Between a robot's last reducer and its tool flange there is a gap for one piece, and I'd like you to design it. Datum: the reducer's output face, looking toward the tool.

The output is a 31 mm disc with six M4 threads on a 23 circle. It stands 4 mm out of the reducer's fixed housing. The reducer's grease can come out through its centre. The tool flange is a 50 mm ring, 8 thick, with its back 8 mm from the datum. It has holes for three M4 screws on a 38 circle, at three of four quarter points. The front 6 mm of its rim must stay free for tools that locate on it. Beside the hub, a fixed finger guides a 4 mm gauge that has to find the axis's zero. The gauge comes in square to the axis, with its centre 1 mm past the datum. At zero, the flange's fourth quarter point, which has no screw, faces the finger.

Peak loads are 23 N m of twist and 43 N m of bending. Both joints must run true. 300 a year.

The two screw circles differ, so one set of screws can't serve both. The hub is fastened first, and the tool flange then laps over its screws.

It is a solid disc of C45, turned so that both locating rims share one axis, then drilled and blackened. There is no centre hole, so the hub closes the grease space; sealant on the joint does the rest.

The web is 8 mm thick, which fills the gap exactly. At the back, a lip 1.5 mm high fits over the 31 mm output. At the front, a lip 2 mm high holds the 50 mm flange and leaves 6 mm of its rim free. The outside is 54 mm.

Six M4 heads are sunk 4.2 mm under the flange. Bending pulls the worst with 4 × 43 / (6 × 0.023) = 1.2 kN, modest for a high-strength M4 in steel. A notch 4 mm wide in the back edge takes the gauge, and a second one serves as a sight mark.

The part in build123d (millimetres):

```python
"""Flange hub. z = 0 is the tool flange's front face, and z runs back toward the reducer, whose output face (the datum) is at z = 16."""

import math
from collections import namedtuple
from build123d import *

def level(z, x=0, y=0, way=1):
    """A face that looks up (1) or down (-1)."""
    return Plane((x, y, z), x_dir=(way, 0, 0), z_dir=(0, 0, way))


def polar(radius, angle):
    return radius * math.cos(math.radians(angle)), radius * math.sin(math.radians(angle))


def ring(circle, count, start=None):
    return [polar(circle / 2, (90 + 180 / count if start is None else start) + k * 360 / count) for k in range(count)]


def rim_point(face, toward, radius):
    """A place on a round face, with its x pointing outward."""
    return Plane(face.origin + Vector(toward) * radius, x_dir=toward, z_dir=face.z_dir)


Holes = namedtuple("Holes", "face points d depth kind head", defaults=("drill", None))  # kind: drill, tap or ream; head: a counterbore's (d, depth)
StrainWave = namedtuple("StrainWave", "outer nose output front back hub length circle count screw out_circle out_count out_screw bore")
PITCH = {3: 0.5, 4: 0.7, 5: 0.8, 6: 1, 8: 1.25, 10: 1.5, 12: 1.75, 16: 1.5, 36: 1.5}
CLEAR = {3: 3.4, 4: 4.5, 5: 5.5, 6: 6.6, 8: 9, 10: 11, 12: 13.5}
LEAD_IN = 0.5
NOTCH, NOTCH_LONG = 4, 5  # an axis is at its zero when a 4 mm gauge enters the notch or pin hole on both sides of the joint
WAVE_6 = StrainWave(72, 56, 31, 12, 20, 38, 23, 65, 12, 3, 23, 6, 4, 20)
TOOL_FLANGE = 50
TOOL_THICK = 8
RIM_FREE = 6
TOOL_HUB, HUB_TOP, HUB_LIP = 54, 16, 1.5
TOOL_HOLES = Holes(level(0, way=-1), ring(38, 4, 180)[:3], CLEAR[4], TOOL_THICK, head=(7.5, 4.5))
TOOL_HUB_THREADS = Holes(level(TOOL_THICK, way=-1), TOOL_HOLES.points, 4, HUB_TOP + HUB_LIP - TOOL_THICK, "tap")
TOOL_HUB_HOLES = Holes(TOOL_HUB_THREADS.face, ring(WAVE_6.out_circle, WAVE_6.out_count), CLEAR[WAVE_6.out_screw], HUB_TOP - TOOL_THICK, head=(7.5, 4.2))
HUB_NOTCHES = [rim_point(level(HUB_TOP + HUB_LIP), (*polar(1, angle), 0), TOOL_HUB / 2 - 2) for angle in (90, 250)]  # for the gauge, and a sight mark 160 degrees round from it
CUT = Mode.SUBTRACT


def outline(points):
    """A sketch through corners (x, y) or (x, y, radius)."""
    if sum(a[0] * b[1] - b[0] * a[1] for a, b in zip(points, [*points[1:], points[0]])) < 0:
        points = points[::-1]
    with BuildSketch(mode=Mode.PRIVATE) as sketch:
        Polygon(*[p[:2] for p in points], align=None)
        for x, y, radius in (p for p in points if len(p) > 2 and p[2]):
            fillet(sketch.vertices().sort_by_distance((x, y, 0))[0], radius)
    return sketch.sketch


def turned(points, face=Plane.XY, mode=Mode.ADD):
    """Revolves corners (radius, height over the face) about the face's normal."""
    return revolve(face * (Plane.XZ * outline(points)), Axis(face.origin, face.z_dir), mode=mode)


def spots(holes, lift=0):
    return [holes.face.location * Pos(x, y, lift) for x, y in holes.points]


def drill_depth(holes):
    return holes.depth + (2.5 * PITCH[holes.d] if holes.kind == "tap" else 0.6)


def drill(*patterns):
    """Cuts hole patterns; the drill runs on below a thread or a reamed length."""
    cutters = []
    for holes in patterns:
        r = holes.d / 2
        wall = [(holes.head[0] / 2, 0), (holes.head[0] / 2, -holes.head[1]), (r, -holes.head[1])] if holes.head else [(r, 0)]
        wall.append((r, -holes.depth))
        if holes.kind == "tap":
            core = r - PITCH[holes.d] / 2
            wall += [(core, -holes.depth), (core, -drill_depth(holes))]
        if holes.kind == "ream":
            wall += [(r - 0.1, -holes.depth), (r - 0.1, -drill_depth(holes))]
        one = turned([(0, 0), *wall, (0, wall[-1][1])], mode=Mode.PRIVATE)
        cutters += [place * one for place in spots(holes)]
    add(cutters, mode=CUT)


def notch(*places):
    for place in places:
        with BuildSketch(place, mode=Mode.PRIVATE) as slot:
            with Locations((NOTCH, 0)):
                SlotCenterToCenter(2 * NOTCH, NOTCH)
        extrude(slot.sketch, -NOTCH_LONG, mode=CUT)


def eased(points, *corners, by=LEAD_IN):
    """The same outline with the numbered corners chamfered."""
    out = []
    for k, p in enumerate(points):
        near = (points[k - 1], points[(k + 1) % len(points)]) if k in corners else ()
        out += [tuple(a + (b - a) * by / math.dist(p, q) for a, b in zip(p, q)) for q in near] or [p]
    return out


TOOL_HUB_SECTION = eased([(TOOL_FLANGE / 2, RIM_FREE), (TOOL_HUB / 2, RIM_FREE), (TOOL_HUB / 2, HUB_TOP + HUB_LIP), (WAVE_6.output / 2, HUB_TOP + HUB_LIP), (WAVE_6.output / 2, HUB_TOP), (0, HUB_TOP), (0, TOOL_THICK), (TOOL_FLANGE / 2, TOOL_THICK)], 0, 1, 2, 3)


def round_piece(half_section, *patterns, notches=()):
    with BuildPart() as piece:
        turned(half_section)
        if patterns:
            drill(*patterns)
        notch(*notches)
    return piece.part


result = round_piece(TOOL_HUB_SECTION, TOOL_HUB_HOLES, TOOL_HUB_THREADS, notches=HUB_NOTCHES)
```
